The closing disc of a vacuum check valve rides on a steel stem. This part guides the stem, seats the return spring and ends the opening stroke. Distances are from the inlet-side face of the spoked guide that carries it.

- Guide: hub 14 mm across, 6 mm thick, bore 9 H7 with a 0.6 mm chamfer.
- Stem: stainless steel, 5.88 h8, sliding 7 mm without lubricant; tilt no more than 0.5°.
- Disc: a 10 mm boss on it stands 18 mm away toward the inlet when shut and must be stopped after 7 mm.
- Spring: 10.4 mm inside, 11.8 mm outside; its fixed end belongs 1 mm from the guide, and it needs centring.
- Stopping force: 1.1 kN (estimate), pushing into the guide.
- Room on the outlet side: 12 mm beyond the face, 12 mm across.
- Vacuum, −20 to 150 °C.
- Quantity: 1,000 a year.

A dry steel stem would gall in a steel bore, and at 150 °C many plastics soften too far, so I chose unfilled PAI rod for the bush.

A 1 mm collar, 14 mm across like the hub, rests on the guide and seats the spring. Toward the inlet a 10 mm sleeve centres the coils and ends 11 mm from the guide, just where the boss has to stop. Toward the outlet a 9.04 mm shank presses into the hub and runs on to 10.5 mm. The 6 mm bore is thus about 21 mm long, and 0.12 mm of play allows 0.3° of tilt. Its inlet mouth is countersunk to lead the stem in.

The stop face is 35 mm² after its chamfers, so a slam puts 32 MPa on it. The collar takes the same force in shear, 1100 / (π × 10 × 1) = 35 MPa. That is the weak point, and it rules out PEEK: at 150 °C PEEK is past its glass transition and bears only about 20 MPa in shear. PAI also runs dry on steel. Its glass transition is near 275 °C, and at 150 °C it still bears about 50 MPa in shear. The collar can't grow thicker instead, as the spring's end belongs 1 mm from the guide. The PAI collar still needs a test when hot. PAI takes up more water than PEEK, so the bush is baked dry before it is fitted.

The model, in FreeCAD:

```python
"""Bush, of unfilled PAI. The collar bears on the guide at z = 0 and seats the spring; the sleeve's end stops the lift."""

import FreeCAD as App
import Part
from FreeCAD import Vector

EDGE = 0.25
SPIGOT_Z = 19
HEAD_T = 3.5
PILOT_D, PILOT_H = 10, 1.5
BUSH_BORE, MOUTH = 6, 0.4
PILOT_TOP = HEAD_T + PILOT_H
POPPET_Z = SPIGOT_Z
LIFT = 7  # the disc's opening stroke
STEP_Z = 48
TIGHT = 0.04
GUIDE_T = 6
GUIDE_Z = STEP_Z - GUIDE_T
HUB_D, HUB_BORE = 14, 9
SHANK_D, SHANK_L, COLLAR_T = HUB_BORE + TIGHT, 10.5, 1
SLEEVE_L = GUIDE_Z - POPPET_Z - PILOT_TOP - LIFT


def half_section(*corners):
    """Corners given as (diameter, height), as points of a profile to revolve."""
    return [Vector(d / 2, 0, z) for d, z in corners]


points = half_section(
    (BUSH_BORE + 2 * MOUTH, -SLEEVE_L),
    (PILOT_D - 2 * EDGE, -SLEEVE_L),
    (PILOT_D, -SLEEVE_L + EDGE),
    (PILOT_D, -COLLAR_T),
    (HUB_D, -COLLAR_T),
    (HUB_D, 0),
    (SHANK_D, 0),
    (SHANK_D, SHANK_L - EDGE),
    (SHANK_D - 2 * EDGE, SHANK_L),
    (BUSH_BORE, SHANK_L),
    (BUSH_BORE, -SLEEVE_L + MOUTH),
)
profile = Part.Face(Part.makePolygon(points + points[:1]))
bush = profile.revolve(Vector(0, 0, 0), Vector(0, 0, 1), 360)

result = bush
Part.show(result)
```
